This fixed part closes the motor inside a conveyor drum, carries the drum's bearing and leads the cables out. Distances run outward from the motor housing's rear face, which is 300 mm across, with a 249 mm spigot bore and M8 threads on a 276 mm circle. A bearing carrier with a 70 mm bore and four M6 threads on 122 mm meets it 3 mm inside that face. Outside come a 60 x 130 x 31 mm bearing from 50 mm, sliding 1.5 mm each way; a 30 mm seal sleeve; a bracket on flats 45 mm apart, centred at 146 mm; and a terminal box of 55 mm bore from 174 to 202 mm, with an M25 x 1.5 gland for an 11 mm lead bundle. The belt loads the bearing with 25 kN; the flats may take 2,840 N m. The quarter from top to front stays open. We need 600 a year.

From the bearing's middle to the bracket's is 80.5 mm, so the belt bends the shaft with 25 kN x 80.5 mm = 2.0 kN m. Disc and hollow shaft are therefore one sand casting, with no joint between them to carry that moment. GJS-600 yields at 370 MPa.

The disc is only 12 mm thick. Seven ribs, 13 mm thick at the foot and 32 mm high beside the shaft, pass the moment on to the housing. They stand 36 degrees apart over the three quarters that remain. The roots of the end ribs are the weak spot: I estimate a local peak of 350 to 400 MPa, to be tested. That may pass the yield point by up to 30 MPa, so the iron must change to GJS-700, which yields at 420 MPa in walls this thin. That leaves only 20 MPa over the highest estimate, so the test must still come before the part is released.

The shaft's shoulder and circlip groove each stand 1.5 mm off, which lets bearing and sleeve slide. The leads pass a 22 mm wide window in the disc, then an 18 mm hole slanted into the shaft ahead of the bearing. The 23.5 mm bore beyond it is also the core size of the gland's thread.

CAD program (CadQuery, mm):

```python
"""Rear shield. One casting with the hollow shaft.

z runs outward from the inboard face of the main bearing in its middle position, 50 mm outside the motor housing's rear face.
Names that end in _X are stations from the drum's middle, where that rear face lies at 268. Angles count from the top toward the front.
"""

from math import cos, radians, sin, tan
import cadquery as cq

SLIP = 0.05
EDGE = 1
NOSE = 0.4
MAIN_SLIDE = 0.02
CAST_FILLET = 3
CAST_ROUND = 4
UNDERCUT = (0.8, 0.3, 2.5, 15)  # DIN 509 E at ground shoulders: radius, depth, width, ramp
PITCH = {5: 0.8, 6: 1, 8: 1.25, 10: 1.5, 12: 1.75, 16: 2}  # ISO 261 coarse
CLEAR = {5: 5.5, 6: 6.6, 8: 9, 10: 11}  # ISO 273 medium
MAIN_BEARING = (60, 130, 31)  # 6312-2RS
SHAFT_CLIP = {40: (1.75, 37.5, 1.85, 6, 4.4, 2.5, 5.6), 50: (2, 47, 2.15, 6.9, 5.1, 2.5, 6.3), 60: (2, 57, 2.15, 7.4, 5.8, 2.5, 6.3)}
SHELL_D = 400
MAIN_BEARING_X = 318
MAIN_FLOAT = 1.5
SLEEVE_X, SLEEVE_L = MAIN_BEARING_X + MAIN_BEARING[2], 30  # the seals' sleeve slides on ahead of the circlip, and comes off with the end housing
SLEEVE_O_RING, SLEEVE_O_RING_X = (55, 3, 4), 369  # it seals the sleeve and keeps it from turning
GEAR_FACE_X = -84
CUT_ARC = 90  # the open quarter, from the top to the front
FLANGE_D = 300
FLANGE_T = 13
MOTOR_SPIGOT_D = 249
MOTOR_X = (GEAR_FACE_X + FLANGE_T, 268)
MOTOR_SCREWS = 6
MOTOR_CIRCLE = 276
MOTOR_SCREW_ANGLES = range(CUT_ARC, 360, 360 // MOTOR_SCREWS)  # the cut takes the last and halves the thread of the first, which carries nothing
BACKSTOP_SEAT_D = 35
ROTOR_STOP_D = 70
SHIELD_X, SHIELD_T, SHIELD_HUB_D, SHIELD_HUB_L = 265, 10, 96, 11
SHIELD_SKIN, SHIELD_LAND_D, SPOT_FACE_D = 2, 252, 12  # its cast back stands over the bolts' turned land and the screws' spot faces
SHIELD_RIB_T, SHIELD_RIB_R, SHIELD_RIB_X = 13, (46, 121), 309  # the ribs carry the belt's bending moment from the shaft to the motor housing
SHIELD_RIB_ANGLES = range(120, 360, 36)  # evenly round what the quarter leaves
CARRIER_SCREWS, CARRIER_CIRCLE, CARRIER_FROM = 5, 122, 102  # M6
CARRIER_ANGLES = range(CARRIER_FROM, 360, 360 // CARRIER_SCREWS)  # the last goes with the quarter
BOND_R, BOND_ANGLE, BOND_BOSS_D, BOND_X, BOND_THREAD_L = 100, 318, 16, 294, 14  # M6 of the motor's earth lead, which lies over the next rib
LEAD_ANGLE = 356
LEAD_WINDOW_W, LEAD_WINDOW_R = 22, (58, 106)  # in the shield; radii of its two centres
SHAFT_D, COLLAR_D, FLATS, FLATS_X = MAIN_BEARING[0], 76, 45, (389, 439)
MAIN_SEAT_D = SHAFT_D - MAIN_SLIDE
PILOT_X, COLLAR_X, TAIL_POCKET_D = SHIELD_X - 5, SHIELD_X + SHIELD_T + SHIELD_HUB_L, BACKSTOP_SEAT_D + 3
LEAD_BORE, LEAD_HOLE_D, LEAD_HOLE_X, LEAD_SLOPE = 23.5, 18, 298, 60
BOX_X = 442
BOX_SEAT_D = 55
BOX_SEAT_L = 28
BOX_O_RING = (50, 3, 4)
BOX_O_RING_Z = 22
SET_SCREW_Z = 10
SET_SCREW_ANGLES = (180, 270)
SET_SEAT_W = 10
SET_FLAT = 1
GLAND_D = 25
GLAND_TAP_L = 12
GLAND_X = BOX_X + BOX_SEAT_L


def polar(r, angle):
    return r * cos(radians(angle)), r * sin(radians(angle))


def around(piece, angles):
    """Copies of a piece, turned about z."""
    return cq.Workplane(obj=cq.Compound.makeCompound([piece.rotate((0, 0, 0), (0, 0, 1), angle).val() for angle in angles]))


def outline(*corners, zero=0):
    """A closed outline through (r, z) corners, with z counted from zero. A third number rounds the corner, or chamfers it if negative."""
    points = [(c[0], c[1] - zero) for c in corners]
    sketch = cq.Sketch().polygon([*points, points[0]])
    for r, z, size in (c for c in corners if len(c) == 3):
        corner = sketch.reset().vertices(cq.selectors.NearestToPointSelector((r, z - zero, 0)))
        sketch = corner.fillet(size) if size > 0 else corner.chamfer(-size)
    return cq.Workplane("XZ").placeSketch(sketch.reset())


def groove(d, floor_d, z0, z1):
    """The corners of a square groove, for an outline that runs from z0 to z1."""
    return (d / 2, z0), (floor_d / 2, z0), (floor_d / 2, z1), (d / 2, z1)


def shaft_clip_groove(d, z):
    """DIN 471 groove that starts at z."""
    _, floor_d, width, *_ = SHAFT_CLIP[round(d)]
    return groove(d, floor_d, z, z + width)


def undercut(d, z, side, size=UNDERCUT):
    """The corners, in rising z, of the relief between a shoulder at z and the ground seat on that side of it."""
    radius, depth, width, ramp = size
    return [(d / 2 - depth, z, radius), (d / 2 - depth, z + side * (width - depth / tan(radians(ramp)))), (d / 2, z + side * width)][::side]


def sector(z0, z1):
    """What a section cut takes away."""
    return cq.Workplane("XY", origin=(0, 0, z0)).box(SHELL_D, SHELL_D, z1 - z0, centered=False)


def drilled(d, depth):
    """A blind hole from z = 0 downward, with the drill's point."""
    return outline((0, 0), (d / 2, 0), (d / 2, -depth), (0, -depth - 0.3 * d)).revolve(360, (0, 0), (0, 1))


def tapped(d, depth):
    """A blind thread from z = 0 downward, drilled three pitches deeper."""
    core = drilled(round(d - PITCH[d] + 0.01, 1), depth + 3 * PITCH[d])
    return core.union(cq.Workplane("XY").circle(d / 2).extrude(-depth))


def o_ring_groove(d, size, z):
    return groove(d, size[0], z - size[2] / 2, z + size[2] / 2)


def main_seat(play=0):
    """The collar of a fixed shaft, and the seat of bearing and sleeve with its grooves, running outward. The free bearing has play each way."""
    return ((COLLAR_D / 2, MAIN_BEARING_X - play, -EDGE), *undercut(MAIN_SEAT_D, MAIN_BEARING_X - play, 1),
            *o_ring_groove(MAIN_SEAT_D, SLEEVE_O_RING, SLEEVE_O_RING_X), *shaft_clip_groove(MAIN_SEAT_D, SLEEVE_X + SLEEVE_L + play))


def shaft_flats():
    return (cq.Workplane("XY", origin=(0, 0, FLATS_X[0] - MAIN_BEARING_X))
            .rarray(1, FLATS + SHAFT_D, 1, 2).rect(SHAFT_D, SHAFT_D).extrude(FLATS_X[1] - FLATS_X[0]))


SHIELD_LAND_X = SHIELD_X + SHIELD_T
SHIELD_BACK_X = SHIELD_LAND_X + SHIELD_SKIN
SHIELD_HUB = (SHIELD_HUB_D / 2, SHIELD_BACK_X), (COLLAR_D / 2 + 0.6, COLLAR_X)  # as cast
LEAD_JUNCTION_X = LEAD_HOLE_X + COLLAR_D / 2 / tan(radians(LEAD_SLOPE))
LEAD_BORE_L = round(GLAND_X - LEAD_JUNCTION_X + LEAD_HOLE_D / 2)
SHIELD_HOLES, CARRIER_HOLES = ([polar(d / 2, angle) for angle in angles] for d, angles in ((MOTOR_CIRCLE, MOTOR_SCREW_ANGLES), (CARRIER_CIRCLE, CARRIER_ANGLES)))
BOND_THREAD = (*polar(BOND_R, BOND_ANGLE), BOND_X - MAIN_BEARING_X)


def rear_shield_section():
    pilot_r, spigot_r, seat_d = (ROTOR_STOP_D - SLIP) / 2, (MOTOR_SPIGOT_D - SLIP) / 2, BOX_SEAT_D - SLIP
    return outline((0, COLLAR_X), (TAIL_POCKET_D / 2, COLLAR_X), (TAIL_POCKET_D / 2, PILOT_X), (pilot_r, PILOT_X, -0.5), (pilot_r, SHIELD_X, NOSE), (spigot_r, SHIELD_X, -0.5), (spigot_r, MOTOR_X[1], NOSE),
                   (FLANGE_D / 2, MOTOR_X[1], -0.5), (FLANGE_D / 2, SHIELD_LAND_X), (SHIELD_LAND_D / 2, SHIELD_LAND_X), (SHIELD_LAND_D / 2, SHIELD_BACK_X), *SHIELD_HUB, *main_seat(MAIN_FLOAT),
                   (MAIN_SEAT_D / 2, BOX_X, -0.5), (seat_d / 2, BOX_X, NOSE), *o_ring_groove(seat_d, BOX_O_RING, BOX_X + BOX_O_RING_Z), (seat_d / 2, GLAND_X, -EDGE), (0, GLAND_X), zero=MAIN_BEARING_X)


def cast_on(body, piece):
    """The body with a piece added, and a cast fillet along the edges where the two meet."""
    def shared(edge):
        middle = cq.Vertex.makeVertex(*edge.positionAt(0.5).toTuple())
        return all(part.val().distance(middle) < 0.001 for part in (body, piece))

    return body.union(piece).edges().filter(shared).fillet(CAST_FILLET)


def ribbed_shield(section):
    """A rear shield of this section, with its ribs and the earth screw's boss."""
    (crest_r, toe_r), back, crest = SHIELD_RIB_R, SHIELD_BACK_X - MAIN_BEARING_X, SHIELD_RIB_X - MAIN_BEARING_X
    side = outline((COLLAR_D / 2 - 5, back - 1), (COLLAR_D / 2 - 5, crest), (crest_r, crest, 20), (toe_r, back + 2 * CAST_ROUND), (toe_r, back - 1))
    rib = (cq.Workplane("XY", origin=(0, 0, back - 1))
           .slot2D(2 * toe_r, SHIELD_RIB_T).extrude(crest - back + 1, taper=1.5)
           .intersect(side.extrude(SHIELD_RIB_T, both=True)))
    boss = cq.Workplane(obj=cq.Solid.makeCone(BOND_BOSS_D / 2 + 1, BOND_BOSS_D / 2, BOND_X - SHIELD_LAND_X,
                                              cq.Vector(*polar(BOND_R, BOND_ANGLE), SHIELD_LAND_X - MAIN_BEARING_X)))
    shield = section.revolve(360, (0, 0), (0, 1)).rotate((0, 0, 0), (0, 0, 1), CUT_ARC / 2)
    shield = cast_on(shield, boss)
    return cast_on(shield, around(rib, SHIELD_RIB_ANGLES))


zero, thread = MAIN_BEARING_X, tapped(6, BOND_THREAD_L)
casting, flats, quarter, bore = ribbed_shield(rear_shield_section()), shaft_flats(), sector(PILOT_X - zero, COLLAR_X - zero), drilled(LEAD_BORE, LEAD_BORE_L)
gland = cq.Workplane("XY", origin=(0, 0, GLAND_X - zero)).circle(GLAND_D / 2).extrude(-GLAND_TAP_L)
set_seat = (cq.Workplane("XY")
            .box(2 * SET_FLAT, BOX_SEAT_D, SET_SEAT_W, centered=(False, True, True))
            .translate((BOX_SEAT_D / 2 - SET_FLAT, 0, BOX_X + SET_SCREW_Z - zero)))
lead_window = (cq.Workplane("XY", origin=(0, 0, PILOT_X - zero))
               .center(*polar(sum(LEAD_WINDOW_R) / 2, LEAD_ANGLE))
               .slot2D(LEAD_WINDOW_R[1] - LEAD_WINDOW_R[0] + LEAD_WINDOW_W, LEAD_WINDOW_W, LEAD_ANGLE)
               .extrude(COLLAR_X - PILOT_X))
lead_hole = (cq.Workplane("XY").circle(LEAD_HOLE_D / 2).extrude(COLLAR_D)
             .rotate((0, 0, 0), (0, 1, 0), 180 - LEAD_SLOPE)
             .translate((0, 0, LEAD_JUNCTION_X - zero))
             .rotate((0, 0, 0), (0, 0, 1), LEAD_ANGLE))

shield = (
    casting
    .cut(bore.translate((0, 0, GLAND_X - zero)))
    .cut(gland)
    .cut(around(set_seat, SET_SCREW_ANGLES))
    .copyWorkplane(cq.Workplane("XY", origin=(0, 0, COLLAR_X - zero)))
    .pushPoints(SHIELD_HOLES).hole(CLEAR[8])
    .pushPoints(CARRIER_HOLES).cboreHole(CLEAR[6], SPOT_FACE_D, SHIELD_HUB_L)
    .cut(thread.translate(BOND_THREAD))
    .cut(lead_window)
    .cut(lead_hole)
    .cut(flats)
    .cut(quarter)
)

result = shield
```
